A gripper's finger is a row of blocks threaded on one strip of spring steel and curled by a tendon. This is the uppermost block that moves.

Datum: its top face is z = 0, the finger's back x = 0, its inner side toward −x.
- Block above: 10 mm thick and 23.2 wide at the joint. Behind x = −1.5 its face is flat; in front it slants up at 14°.
- Block below: a square top at z = −13.8, 18.4 mm wide. It too must stop straight, and at 14° toward −x.
- Strip: 0.2 mm thick in the plane x = −1.5, narrowing from 13.3 to 10.7 mm. It must slide here, and it bends over 5 mm on either side of each joint.
- Tendon: 0.5 mm line, 9 N, from x = −7.75 at the top to −6.5 at the foot.
- 30 a year; light, dry rooms.

Two joints meet in this block, and each needs a stop at both ends of its 14°. The block above already has the slanted face, so here the top is square. The lower face repeats the slant for the next joint: flat behind the strip as a heel, then rising 2.1 mm toward the inner side. A 0.3 mm chamfer breaks the heel's back edge.

The strip's slot is 0.5 mm wide with 0.2 mm of play at each edge, so the steel slides. It flares by 0.35 mm toward both ends, where the strip bows.

PLA is light and stiff enough for 9 N. Printed on the square top, the slot stands upright and stays open. The tendon's hole is 1.5 mm, sloped 5° to follow the line and drilled after printing so that the layers do not saw at it.

The model, in build123d:

```python
"""First phalanx: section 1 of a finger, counted from 0 at the fixed root.

z = 0 is the root's top, so this block's top face, the brief's z = 0, lies at z = -13.8 here, and its foot at -27.6.
"""

import math
from build123d import *

EDGE = 0.4  # chamfer on the side edges of the root's top; this block has none
TENDON_D = 0.5
FINGER_T, FINGER_ROOT_W, FINGER_TIP_W, FINGER_TIP_T = 10, 28, 4, 2
PHALANX_L, KNUCKLES = 13.8, 4
FINGER_L = PHALANX_L * (KNUCKLES + 1)
CURL = 14  # degrees at each knuckle
SEAM = 0.3  # chamfer at each knuckle on the back
TENDON_ARMS = (6.25, 5, 3.75, 2.5)  # from the spine, at the four knuckles
SPINE_IN = 1.5
SPINE_L = 65
SPINE_WIDTHS = [(0, 16), (55, 5.4), (62, 3), (SPINE_L, 3)]  # (from the root, width)
SPINE_EYES = [(3.5, 3), (63, 1.2)]
SPINE_SLOT, SPINE_FLARE, SPINE_FLARE_L, SPINE_PLAY = 0.5, 0.35, 5, 0.2
TENDON_HOLE, KNOT_HOLE, KNOT_POCKET, KNOT_UP, KNOT_DEEP = 1.5, 1, 2, 9, 4.5
ELASTIC_HOLE = 2
ELASTIC_END = SPINE_EYES[1][0]
ELASTIC_DEEP = 2.3
FINGER_SCREW_Y = 6.5
FINGER_PILOT = 1.7
FINGER_PILOT_L = 9
TIP_SLOPE = math.degrees(math.atan2(FINGER_T - FINGER_TIP_T, PHALANX_L - 2))
TENDON_SLOPE = math.degrees(math.atan2(TENDON_ARMS[0] - TENDON_ARMS[1], PHALANX_L))
DOWN = (Align.CENTER, Align.CENTER, Align.MAX)
SIDES = (-1, 1)


def mouth(at, outward):
    """The plane of a hole's mouth: the hole runs along its -z."""
    return Plane(origin=at, z_dir=outward)


def tendon_x(z):
    """Where the taut tendon runs in a straight finger."""
    return -SPINE_IN - TENDON_ARMS[0] - (z + PHALANX_L) * math.tan(math.radians(TENDON_SLOPE))


def tendon_mouth(k):
    """The tendon's hole in section k. It lies toward the back, so that the tendon runs on its inner side."""
    top, d = -k * PHALANX_L, TENDON_HOLE if k < KNUCKLES else KNOT_HOLE
    return mouth((tendon_x(top) + (d - TENDON_D) / 2, 0, top), Vector(0, 0, 1).rotate(Axis.Y, -TENDON_SLOPE if k < KNUCKLES else 0))


def spine_outline(play=0.0):
    """The spine's corners, anticlockwise, with its root on x = 0."""
    edge = [(x, -w / 2 - play) for x, w in SPINE_WIDTHS]
    return edge + [(x, -y) for x, y in edge[::-1]]


ON_SPINE = Plane(origin=(-SPINE_IN, 0, 0), x_dir=(0, 0, -1), z_dir=(1, 0, 0))
ON_TIP = Pos(-FINGER_TIP_T, 0, -FINGER_L) * Rot(0, -90 - TIP_SLOPE, 0)


def spine_slot():
    """The spine's way through a finger, as one cutter. It flares toward each knuckle, where the spine bows."""
    back, front = SPINE_SLOT / 2 - SPINE_IN, -SPINE_SLOT / 2 - SPINE_IN
    flares = [(front - out, dz - k * PHALANX_L) for k in range(1, KNUCKLES + 1) for out, dz in ((0, SPINE_FLARE_L), (SPINE_FLARE, 0), (0, -SPINE_FLARE_L))]
    with BuildPart() as slot:
        with BuildSketch(Plane.XZ):
            Polygon((back, 0), (front, 0), *flares, (front, -SPINE_L - 0.5), (back, -SPINE_L - 0.5), align=None)
        extrude(amount=FINGER_ROOT_W / 2, both=True)
        with BuildSketch(ON_SPINE):
            Polygon(*[(x + 0.5 * (x == SPINE_L), y) for x, y in spine_outline(SPINE_PLAY)], align=None)
        extrude(amount=SPINE_IN, both=True, mode=Mode.INTERSECT)
    return slot.part


k = 1

top, foot = -k * PHALANX_L, -(k + 1) * PHALANX_L
slit = (FINGER_T - SPINE_IN) * math.tan(math.radians(CURL))
lower = ([(-FINGER_T, foot + slit), (-SPINE_IN, foot), (-SEAM, foot), (0, foot + SEAM)] if k < KNUCKLES
         else [(-FINGER_T, top - 2), (-FINGER_TIP_T, foot), (0, foot)])
with BuildPart() as block:
    with BuildSketch(Plane.XZ):
        Polygon((0, top), (-FINGER_T, top), *lower, align=None)
    extrude(amount=FINGER_ROOT_W / 2, both=True)
    with BuildSketch(Plane.YZ):
        Polygon((FINGER_ROOT_W / 2, 0), (-FINGER_ROOT_W / 2, 0), (-FINGER_TIP_W / 2, -FINGER_L), (FINGER_TIP_W / 2, -FINGER_L), align=None)
        chamfer(vertices().group_by(Axis.Y)[-1], EDGE)
    extrude(amount=-FINGER_T, mode=Mode.INTERSECT)
    add(spine_slot(), mode=Mode.SUBTRACT)
    with Locations(tendon_mouth(k)):
        Hole(*((TENDON_HOLE / 2, PHALANX_L + 1) if k < KNUCKLES else (KNOT_HOLE / 2, KNOT_DEEP)))
    if k == KNUCKLES:
        with Locations(ON_TIP * Pos(KNOT_UP, 0, 0)):
            Cylinder(KNOT_POCKET / 2, KNOT_DEEP, align=DOWN, mode=Mode.SUBTRACT)  # the tendon's knot sits in here
        with Locations(mouth((0, 0, -ELASTIC_END), (1, 0, 0))):
            Hole(ELASTIC_HOLE / 2, ELASTIC_DEEP)  # one drop of epoxy holds the spine's eye and the elastic's knot
    if k == 0:
        with Locations(*[(-FINGER_T / 2, s * FINGER_SCREW_Y, 0) for s in SIDES]):
            Hole(FINGER_PILOT / 2, FINGER_PILOT_L)

result = block.part
```
